Front cover of a 45 mm wide busbar module. It shuts off the live parts and carries device rails at adjustable heights. Datum: x from the middle, y rearward from the front, z up from the housing's lower end (mm).
- Rails: 2.5 screws at x ±15, reaching y 6.6. Claws reach in to x ±17 at y 4.9 to 6.3. The rails' holes are staggered to suit a 5 pitch. Sprung pawls reach in to x ±17.95 at y 2.35 and must find a catch there, to keep a rail's place while its screws are out. Load 50 N down each, 57 in front of the datum.
- Housing: front edge y 6.5; seven arms, 11 high, faces at x ±10.3 with 0.8 barbs facing inward from y 6.3; left z 31, 81, 131; right z 10, 81, 131, 160. A ledge at x -19.2 ends at y 12.5, z 182. The bottom wall's top is at z 2, from y 8.5 back. The opening in the head ends at x 14.4 and z 197.5; left of x -14.9 the head's front 2 mm is open to the side and the top.
- Three contact springs, 6.5 outside, 1 wire, ending at y 9.5; x -8.8, 0, 8.8 at z 163, 103, 43; up to 40 N each. The contacts may lift 1.5. Their tails end 25 below and 14 above the springs' axes, with their fronts at y 19, and at y 16.5 over the leads' ends on the upper tails.
- Three 4.8 leads leave forward at z 195, 10 apart; inner bend at least 14.4.
- 40,000 a year.

The cover is structure and insulation at once, so it is moulded in PA6-GF30 V0.

Two rows stand either side of a channel. Each has a lip 4.7 mm thick that overhangs its neck by 1.5 mm, for the claws. The 33 holes a row are 2.15 mm in diameter, for 2.5 mm screws, and blind at 7.2 mm, so no screw reaches the live side. Dimples between the holes core the rows and catch the rails' pawls; two slides form them.

Slots in the 2 mm floor let the housing's arms through. At the top an arm of the cover's own snaps behind the ledge, where the housing has none.

Hollow pegs of 4.6 mm grip the springs' 4.5 mm end coils, so the springs stay on while the cover is fitted. Ribs over the tails stop each contact after 1.5 mm. Saddles of 14.4 mm radius support the leads' bends, and the 6 mm exits are chamfered at both mouths to spare the sheath.

The model, in CadQuery:

```python
"""Carrier. Front moulding: a channel between two undercut rows of screw holes, and the head plate with the lead exits."""

from math import radians, tan
import cadquery as cq

HALF = 22.5
HEIGHT = 200
WALL, DRAFT, PLAY = 2, 0.5, 0.2
SIDES = (-1, 1)
BAR_PITCH, BAR_TOP, BAR_FACE = 60, 168, 23
LANE_PITCH, LANE = 8.8, 7.6
POLES = [((n - 1) * LANE_PITCH, BAR_TOP - n * BAR_PITCH) for n in range(3)]  # lane and top edge of the bar
SHOULDER, SEAT, BACK = 6.5, 8.5, 22.5  # y of the housing's front edge, of the carrier's seat in it and of the housing's back below its head
FLOOR = BACK - WALL
ROOF = 197.5
CHIN_X, CHIN_Z = 20.3, 173  # bevel under the head's front corners
TROUGH = 14.4
TUNNEL = (190.3, 197.6)  # z of the window in the housing, right of the head plate, for a release button
SNAP_Z, SNAP_PITCH = 31, 50
SNAP_LOW, SNAP_HIGH = 10, 160  # right arms below the third contact and beside the first
SNAPS = [(-1, SNAP_Z), (1, SNAP_LOW), (1, SNAP_HIGH), *[(s, SNAP_Z + n * SNAP_PITCH) for s in SIDES for n in (1, 2)]]
SNAP_X, SNAP_THICK, SNAP_WIDE, SNAP_NOSE, BARB = 10.3, 1.7, 11, 2.5, 0.8
CLIP_X, CLIP_Y, CLIP_Z = -19.2, 12.5, 182  # the arm that holds the head plate, and the housing's ledge for it
ROW_X, ROW_IN, ROW_OUT, ROW_THICK, ROW_Z = 15, 12.4, 18.3, 4.7, (0.5, 165.5)
ROW_NECK, PILOT_DEEP = 16.8, 7.2
HOLE_PITCH, HOLES, HOLE_Z, PILOT, PILOT_MOUTH = 5, 33, 3.5, 2.15, 2.8
DIMPLE_D, DIMPLE_DEEP = 2.6, 1.2
CHANNEL_TOP, BOSS_Z, BOSS_R, GUARD_Z = 177.5, 18.5, 6.2, 138
COLUMN_X, NICHE_WIDE, NICHE_DEEP = -15.1, 3.7, 4
EXIT_PITCH, EXIT_WIDE, EXIT_DEEP, EXIT_Z = 10, 6, 3.5, 194.8
SADDLE = 2.4
NOTCHES = [(-9.3, 5.5, 3.5), (-2.5, 2, 2), (8, 2, 2.5)]  # in the lower edge: x, width, height
PEG_LONG = 4.5
STRIP_WIDE = 7
STRIP_THICK = 1.5
STRIP_Z = (-25, 14)
CONTACT_DROP = 5
CONTACT_LIFT = 1
CONTACT_TRAVEL = 1.5
CROWN, TAIL = BAR_FACE + CONTACT_LIFT, FLOOR - STRIP_THICK
COIL_Y, COIL_D, COIL_WIRE, COIL_GRIP = (SEAT + 1, CROWN - STRIP_THICK), 6.5, 1, 0.1
LEAD_D = 4.8
TIP = 2.5
RISE = 10
LEAD_Z = 195.1
RUN_Y = TAIL - TIP / 2
RUN_R = 3.5 * LEAD_D
WELD = 6
RUN_TOP = LEAD_Z - RUN_Y * tan(radians(RISE))
SKIRT_X = ROW_OUT + PLAY
RIB = 1.5


def about(middle, size):
    return middle - size / 2, middle + size / 2


def front(y):
    """Workplane in x and z; it extrudes toward the front."""
    return cq.Workplane("XZ", origin=(0, y, 0))


def drafted(x, y, z):
    """Drafted pad over three spans. It narrows along its y span, and is true to size at its start."""
    return (
        front(y[0])
        .center(sum(x) / 2, sum(z) / 2)
        .rect(abs(x[1] - x[0]), abs(z[1] - z[0]))
        .extrude(y[0] - y[1], taper=DRAFT)
    )


def runout(half, low, high, deep):
    """Drafted channel block from the front face to `deep`, with its top end at 45 degrees."""
    wires = [
        front(y)
        .moveTo(0, (low + high - y) / 2)
        .rect(2 * (half - y * tan(radians(DRAFT))), high - y - low)
        .val()
        for y in (0, deep)
    ]
    return cq.Workplane(obj=cq.Solid.makeLoft(wires, True))


edge, top = TROUGH - PLAY, ROOF - PLAY
holes = [HOLE_Z + n * HOLE_PITCH for n in range(HOLES)]

carrier = drafted((-ROW_NECK, ROW_NECK), (ROW_THICK, SEAT), ROW_Z)
carrier = carrier.union(drafted((-ROW_OUT, ROW_OUT), (ROW_THICK, 0), ROW_Z))
head = (
    front(WALL)
    .polyline([(edge, ROW_Z[1] - 1), (edge, top), (COLUMN_X, top), (COLUMN_X, HEIGHT), (-HALF, HEIGHT), (-HALF, CHIN_Z),
               (-CHIN_X, CHIN_Z), (-CHIN_X, CHIN_Z - 6), (-ROW_NECK, ROW_Z[1] - 1)])
    .close()
    .extrude(WALL)
)
carrier = carrier.union(head)

# Saddles inside the leads' bends turn a forward pull upward, onto the pins in the housing that hold the contacts
bend_z = RUN_TOP - RUN_R * tan(radians(45 - RISE / 2))
bend = (
    cq.Workplane("YZ", origin=(-HALF, RUN_Y - RUN_R - CONTACT_LIFT, bend_z))
    .circle(RUN_R - LEAD_D / 2)
    .extrude(2 * HALF)
)
for x, _ in POLES:
    saddle = drafted(about(x, SADDLE), (WALL, RUN_Y), (bend_z + 3, EXIT_Z - EXIT_WIDE / 2 - 0.5))
    carrier = carrier.union(saddle.intersect(bend))

# Lead exits, chamfered at both mouths
carrier = carrier.union(drafted((COLUMN_X - 1, edge - PLAY), (WALL, EXIT_DEEP), (TUNNEL[0] - 0.5, top)))
for y, wide, deep, flare in ((0, EXIT_WIDE, -EXIT_DEEP, 0), (0, EXIT_WIDE + 0.6, -0.5, 45), (EXIT_DEEP, EXIT_WIDE + 0.6, 0.5, 45)):
    exits = (
        front(y)
        .pushPoints([(n * EXIT_PITCH, EXIT_Z + EXIT_WIDE / 2) for n in (-1, 0, 1)])
        .slot2D(EXIT_WIDE + wide, wide, 90)
        .extrude(deep, taper=flare)
    )
    carrier = carrier.cut(exits)
carrier = carrier.union(drafted((-CHIN_X, -SKIRT_X), (WALL, SHOULDER), (CHIN_Z - 6, CHIN_Z + 1)))

# Tapered snap arm along y; its square barb begins at `catch`
catch = CLIP_Y + PLAY
nose, tip = CLIP_X - BARB, catch + SNAP_NOSE
arm = (
    cq.Workplane("XY", origin=(0, 0, CLIP_Z))
    .polyline([(CLIP_X, WALL), (CLIP_X, catch), (nose, catch), (nose, catch + 0.4), (CLIP_X, tip),
               (CLIP_X + SNAP_THICK / 2, tip), (CLIP_X + SNAP_THICK, WALL)])
    .close()
    .extrude(SNAP_WIDE, both=True)
    .intersect(drafted(about(CLIP_X, LANE), (WALL, tip), about(CLIP_Z, SNAP_WIDE)))
)
carrier = carrier.union(arm)

# Seats with hollow pegs that grip the springs' end coils, and stops over both tails of each contact
springs = [(x, bar - CONTACT_DROP) for x, bar in POLES]
seats = front(SEAT).pushPoints(springs).circle(LANE / 2 - PLAY).extrude(SEAT - COIL_Y[0], taper=DRAFT)
pegs = (
    front(COIL_Y[0])
    .pushPoints(springs)
    .circle((COIL_D - 2 * COIL_WIRE + COIL_GRIP) / 2)
    .extrude(-PEG_LONG, taper=3)
)
bores = front(SEAT).pushPoints(springs).circle(WALL / 2).extrude(-2 * PEG_LONG, taper=-DRAFT)
carrier = carrier.union(seats).union(pegs).cut(bores)
for x, bar in POLES:
    for y, z in ((TAIL, STRIP_Z[0] + RIB / 2), (TAIL - TIP, STRIP_Z[1] - WELD / 2)):
        stop = drafted(about(x, STRIP_WIDE - 1), (WALL, y - CONTACT_TRAVEL), about(bar - CONTACT_DROP + z, RIB))
        carrier = carrier.union(stop)

# The channel runs out at 45 degrees into the head plate
carrier = carrier.union(runout(edge, ROW_Z[1] - 1, CHANNEL_TOP + 2.8, SEAT))
carrier = carrier.cut(runout(ROW_IN, -1, CHANNEL_TOP, SHOULDER))

# boss on the left row
boss = cq.Workplane(
    obj=cq.Solid.makeCone(
        BOSS_R, BOSS_R - 0.1, SHOULDER, cq.Vector(-ROW_NECK, SHOULDER, BOSS_Z), cq.Vector(0, -1, 0)
    )
).intersect(
    cq.Workplane("YZ", origin=(-ROW_IN - 0.5, SHOULDER / 2, BOSS_Z)).rect(3 * BOSS_R, 3 * BOSS_R).extrude(BOSS_R)
)
carrier = carrier.union(boss)
carrier = carrier.union(drafted((-ROW_IN - 1, -SNAP_X), (SHOULDER, 0), about(GUARD_Z, WALL)))  # guard over the top left snap

# Ramped pocket in the head plate's left column
carrier = carrier.union(drafted((-CHIN_X, COLUMN_X), (WALL, NICHE_DEEP + RIB), (TUNNEL[0], top)))
niche = (
    cq.Workplane("YZ", origin=(-CHIN_X, 0, 0))
    .polyline([(0, TUNNEL[0]), (NICHE_DEEP, TUNNEL[0] + NICHE_DEEP), (NICHE_DEEP, ROOF), (0, ROOF + 0.1)])
    .close()
    .extrude(NICHE_WIDE)
)
carrier = carrier.cut(niche)

# Slots for the snap arms, notches in the lower edge
for s, z in SNAPS:
    carrier = carrier.cut(
        drafted((s * (SNAP_X - 0.05), s * (ROW_IN - 0.1)), (SHOULDER, SEAT), about(z, SNAP_WIDE + 2 * PLAY))
    )
for x, wide, high in NOTCHES:
    carrier = carrier.cut(drafted(about(x, wide), (SHOULDER, SEAT), (-1, high)))
carrier = carrier.union(
    drafted(about(0, LANE - 2 * PLAY), (SEAT, SEAT + 3), (WALL + 0.1, 2 * WALL))
)  # lug that stands on the housing's bottom wall

# Blind pilot holes keep the screws away from live parts; dimples between them core the rows and catch the rails' pawls
carrier = (
    carrier.copyWorkplane(front(0))
    .pushPoints([(s * ROW_X, z) for s in SIDES for z in holes])
    .cskHole(PILOT, PILOT_MOUTH, 90, depth=PILOT_DEEP)
)
for s in SIDES:
    dimples = (
        cq.Workplane("YZ", origin=(s * ROW_OUT, ROW_THICK / 2, 0))
        .pushPoints([(0, z + HOLE_PITCH / 2) for z in holes[:-1]])
        .circle(DIMPLE_D / 2)
        .extrude(DIMPLE_DEEP, both=True)
    )
    carrier = carrier.cut(dimples)

result = carrier
```
